- Part: the toothed end and shank of a drill chuck's key. Distances are from the chuck's axis, along the key's own axis, which crosses it squarely.
- Key hole in the chuck's nose: 6 mm bore, mouth chamfered to 7 mm at 15.5 mm out, full depth 5.1 mm. The key must stop on the nose.
- Gear ring it drives: 30 bevel teeth between 16 and 21 mm out. Their tips lie on a cone at 19° to the key's axis, with its point where the two axes cross; gaps 2.4 mm deep at 20.7 mm out, 25° flanks. Ratio 2.5 to 1.
- Handle: a 5.5 mm steel bar across the outer end, with at least 25 mm for fingers between it and the 21.4 mm radius sleeve.
- Torque 8 N m, possibly from a single push of 167 N on one arm.
- It gets dropped, and lives in a toolbox.
- 200,000 a year.

Ratio and gear ring give 12 teeth. At this volume I forge them to shape in 42CrMo4, then turn only the shank and pilot. The dies part at the 18 mm crown, where the pinion is widest. The teeth taper with the gear's, which also gives them draft, and they are closed at the large end.

The pilot is 5.9 mm by 5 mm, for 0.1 mm of play. A 7.6 mm collar can't enter the 7 mm mouth, so it sets the mesh.

The pilot is the weak place. Tooth force and a one-armed push can add up to 1,080 × 4.5 + 167 × 37 = 11,000 N mm, about 550 MPa, so the piece is hardened.

The 10.5 mm shank is 23.6 mm long, which leaves 27 mm for fingers. A saddle 0.8 mm deep across its end locates the bar for resistance welding; hardening and blackening follow. The weld's strength in twisting has to be tested.

The part in CadQuery (millimetres):

```python
"""Key pinion, along z from the outer end of its shank; the chuck's axis crosses at z = 49.3."""

import cadquery as cq

NOSE_D = 31
KEY_HOLE_D = 6
EDGE = 0.5
PLAY = 0.1
SHANK_D, SHANK_L, KEY_COLLAR_D, KEY_COLLAR_L, PILOT_L = 10.5, 23.6, 7.6, 0.6, 5
PINION_TEETH, PINION_D, PINION_L, PINION_TOE_D, PINION_BARREL_R, PINION_HEEL_R = 12, 18, 9.6, 14, 20, 2
GAP_ROOT_D, GAP_FOOT, GAP_TOP, GAP_FLANK_R = 10.2, (5.7, 0.8), (7.2, 2), 2.8  # at the toe; the flanks roll on the gear ring's
GAP_HEEL_ANGLE = 30
SADDLE_R, SADDLE_DEPTH = 3, 0.8  # locates the bar for welding
TOE_Z = SHANK_L + PINION_L
KEY_L = TOE_Z + KEY_COLLAR_L + PILOT_L
CROWN_Z = SHANK_L + PINION_HEEL_R  # where the pinion is widest


def pinion_gap():
    """A tooth gap on the +x side, closed at the heel."""
    apex_z = TOE_Z + KEY_COLLAR_L + NOSE_D / 2
    toe_h = apex_z - TOE_Z
    # drawn with the apex at the origin, so that scaling runs along the cone
    toe = (
        cq.Workplane("XY", origin=(0, 0, -toe_h))
        .moveTo(*GAP_FOOT)
        .radiusArc(GAP_TOP, -GAP_FLANK_R)
        .lineTo(GAP_TOP[0], -GAP_TOP[1])
        .radiusArc((GAP_FOOT[0], -GAP_FOOT[1]), -GAP_FLANK_R)
        .threePointArc((GAP_ROOT_D / 2, 0), GAP_FOOT)
        .close()
        .val()
    )
    sections = [toe.scale((apex_z - z) / toe_h) for z in (SHANK_L, TOE_Z + KEY_COLLAR_L)]
    cone = cq.Workplane(obj=cq.Solid.makeLoft(sections, True)).translate((0, 0, apex_z))
    above_heel = (
        cq.Workplane("XY", origin=(PINION_D / 2, 0, CROWN_Z))
        .transformed(rotate=(0, GAP_HEEL_ANGLE, 0))
        .rect(3 * PINION_D, 3 * PINION_D)
        .extrude(2 * PINION_D)
    )
    return cone.intersect(above_heel)


pilot_r, collar_z, gap = (KEY_HOLE_D - PLAY) / 2, KEY_L - PILOT_L, pinion_gap()
pinion = (
    cq.Workplane("XZ")
    .moveTo(0, 0)
    .lineTo(SHANK_D / 2 - EDGE, 0)
    .lineTo(SHANK_D / 2, EDGE)
    .lineTo(SHANK_D / 2, SHANK_L - EDGE)
    .radiusArc((SHANK_D / 2 + EDGE, SHANK_L), EDGE)
    .lineTo(PINION_D / 2 - PINION_HEEL_R, SHANK_L)
    .radiusArc((PINION_D / 2, CROWN_Z), -PINION_HEEL_R)
    .radiusArc((PINION_TOE_D / 2, TOE_Z), -PINION_BARREL_R)
    .lineTo(KEY_COLLAR_D / 2, TOE_Z)
    .lineTo(KEY_COLLAR_D / 2, collar_z)
    .lineTo(pilot_r, collar_z)
    .lineTo(pilot_r, KEY_L - EDGE)
    .lineTo(pilot_r - EDGE, KEY_L)
    .lineTo(0, KEY_L)
    .close()
    .revolve(360, (0, 0, 0), (0, 1, 0))
)
gaps = (
    cq.Workplane("XY")
    .polarArray(0, 180 / PINION_TEETH, 360, PINION_TEETH)
    .eachpoint(lambda loc: gap.val().moved(loc))
)
saddle = (
    cq.Workplane("XZ", origin=(0, 0, SADDLE_DEPTH - SADDLE_R))
    .circle(SADDLE_R)
    .extrude(SHANK_D, both=True)
)

result = pinion.cut(gaps).cut(saddle)
```
